Everything on this quadcopter bolts to one plate, and that is the part to design. Its centre is the datum, x forward.

Below it lie four arms, pulled up by M3 x 12 screws at (±18.7, ±19.4). Those screws have already passed through 7.5 mm of other parts, and their threads must stay in place when an arm is off. A block under the centre is held in the same way at (±14, 0). M3 screws from below pass through at (±26.5, ±10.75) into standoffs, 5 mm across, that stand on the upper face. Four M3 board screws pass up at (±10, ±10). Leads need a way through near both ends.

At full thrust the payload loads it with 36 N. A hard landing puts 100 N up or down on a motor 97 mm from the centre, and the arm levers against the plate. Weight matters, and broken parts mustn't splinter. Make 400 a year.

Six places need lasting M3 threads, and a 2 mm plate alone would give only four turns. I drill 4.2 mm seats for serrated press nuts instead, which give the clamp screws 4 mm of thread and stay put when an arm comes off.

The plate is routed from 2 mm 7075-T6, which leaves no splinters. I estimate under 230 MPa from the arms' levering, against a yield of about 500, still to be tested. It is 62 mm long, with a rounded lobe over each arm and a waist of 32 mm between them. A central window and one at each end save weight, and the end ones let leads through.

Pockets go in the underside only and leave 0.8 mm, so the upper face stays whole. The lead-ins of the plain screw holes are below too, which leaves the standoffs their full bearing face. The nut holes are chamfered on top, where the nuts are pressed in.

CAD program (FreeCAD, mm):

```python
"""Mid plate."""

import math
import FreeCAD as App
import Part
from FreeCAD import Vector

MID_T = 2
EDGE = 0.3  # chamfer on milled edges and holes
PLATE_FLOOR = 0.8
POCKET_R = 1.3
MOTOR_X, MOTOR_Y = 67.5, 70
ARM_L = math.hypot(MOTOR_X, MOTOR_Y)
ARM_SCREW_R = 27  # on the arm's own line
NUT_X, NUT_Y = ARM_SCREW_R * MOTOR_X / ARM_L, ARM_SCREW_R * MOTOR_Y / ARM_L
KEY_SCREW_X = 14
POST_X, POST_Y = 26.5, 10.75
STACK = 20  # 20 x 20 pattern of the M3 board screws
M3_CLEAR = 3.2
CORNERS = [(1, -1), (-1, -1), (-1, 1), (1, 1)]  # front right, rear right, rear left, front left
POSTS = [(sx * POST_X, sy * POST_Y) for sx, sy in CORNERS]
STACK_HOLES = [(sx * STACK / 2, sy * STACK / 2) for sx, sy in CORNERS]
KEY_HOLES = [(KEY_SCREW_X, 0), (-KEY_SCREW_X, 0)]
CLAMP_HOLES = [(sx * NUT_X, sy * NUT_Y) for sx, sy in CORNERS]
NUT_HOLES = CLAMP_HOLES + KEY_HOLES
LOBE_R = 6.5  # of the plate's lobes, round the arms' screws
FLANK = NUT_Y - NUT_X + LOBE_R * math.sqrt(2)  # where the 45 degree flanks would cross x = 0
MID_END, MID_WAIST = 31, 16
MID_QUARTER = [(MID_END, 12.3, 4.5), (20, 20 + FLANK, LOBE_R), (MID_WAIST - FLANK, MID_WAIST, 12)]
MID_WINDOW = [(8.6, 4.5, 6), (5, 10.3, 3)]
LEAD_WINDOW = [(28.5, 6.5, 1.5), (23.5, 6.5, 2), (19.5, 2.5, 2)]  # at both ends
MID_POCKET = [(11, 3.7, POCKET_R), (18.8, 3.7, 3), (23.4, 8.3, 3), (23.4, 13.8, 2.5), (28.4, 13.8, POCKET_R), (23.6, 21.6, POCKET_R), (21.5, 15.6, 3), (17, 15.2, 3), (12.9, 11.3, 3), (12.9, 7.6, 2), (11, 6.6, POCKET_R)]
WAIST_POCKET = [(7, 11.6, 2), (9, 12.9, 2), (10.9, 12.9, 2), (15.4, 17.6, 2), (14.6, 22.6, POCKET_R), (6.6, 14.7, 13)]  # its front half
NUT_SEAT_D = 4.2


def both_sides(half):
    """A whole outline from the corners of its left half."""
    return half + [(x, -y, r) for x, y, r in reversed(half) if y]


def four_ways(quarter):
    """A whole outline from the corners of its front left quarter."""
    return both_sides(fore_and_aft(quarter))


def fore_and_aft(half):
    """A whole outline from the corners of its front half."""
    return half + [(-x, y, r) for x, y, r in reversed(half)]


def rounded(corners):
    """A polygon with each corner (x, y, radius) rounded."""
    points = [Vector(x, y, 0) for x, y, _ in corners]
    arcs = []
    for i, (_, _, r) in enumerate(corners):
        p = points[i]
        back = (points[i - 1] - p).normalize()
        ahead = (points[(i + 1) % len(points)] - p).normalize()
        half_angle = back.getAngle(ahead) / 2
        reach = r / math.tan(half_angle)
        middle = (back + ahead).normalize() * (r / math.sin(half_angle) - r)
        arcs.append((p + back * reach, p + middle, p + ahead * reach))
    edges = []
    for i, (start, middle, end) in enumerate(arcs):
        edges.append(Part.Arc(start, middle, end).toShape())
        edges.append(Part.LineSegment(end, arcs[(i + 1) % len(arcs)][0]).toShape())
    return Part.Face(Part.Wire(edges))


def all_round(corners):
    """A rounded polygon and its mirror images, left and right, fore and aft."""
    images = {frozenset(image): image for sx, sy in CORNERS for image in [[(sx * x, sy * y, r) for x, y, r in corners]]}
    return [rounded(image) for image in images.values()]


up = Vector(0, 0, MID_T)
plate = rounded(four_ways(MID_QUARTER)).extrude(up)
plate = plate.cut(rounded(four_ways(MID_WINDOW)).extrude(up))
for window in all_round(both_sides(LEAD_WINDOW)):
    plate = plate.cut(window.extrude(up))
for x, y in NUT_HOLES:
    plate = plate.cut(Part.makeCylinder(NUT_SEAT_D / 2, MID_T, Vector(x, y, 0)))
top = max(plate.Faces, key=lambda f: f.CenterOfMass.z)
plate = plate.makeChamfer(EDGE, top.Edges)

# The screws' lead-ins lie below, which leaves the standoffs their bearing face
for x, y in POSTS + STACK_HOLES:
    plate = plate.cut(Part.makeCylinder(M3_CLEAR / 2, MID_T, Vector(x, y, 0)))
    plate = plate.cut(Part.makeCone(M3_CLEAR / 2 + EDGE, M3_CLEAR / 2, EDGE, Vector(x, y, 0)))

# Pockets in the underside
for pocket in (MID_POCKET, fore_and_aft(WAIST_POCKET)):
    for face in all_round(pocket):
        plate = plate.cut(face.extrude(Vector(0, 0, MID_T - PLATE_FLOOR)))

result = plate
Part.show(result)
```
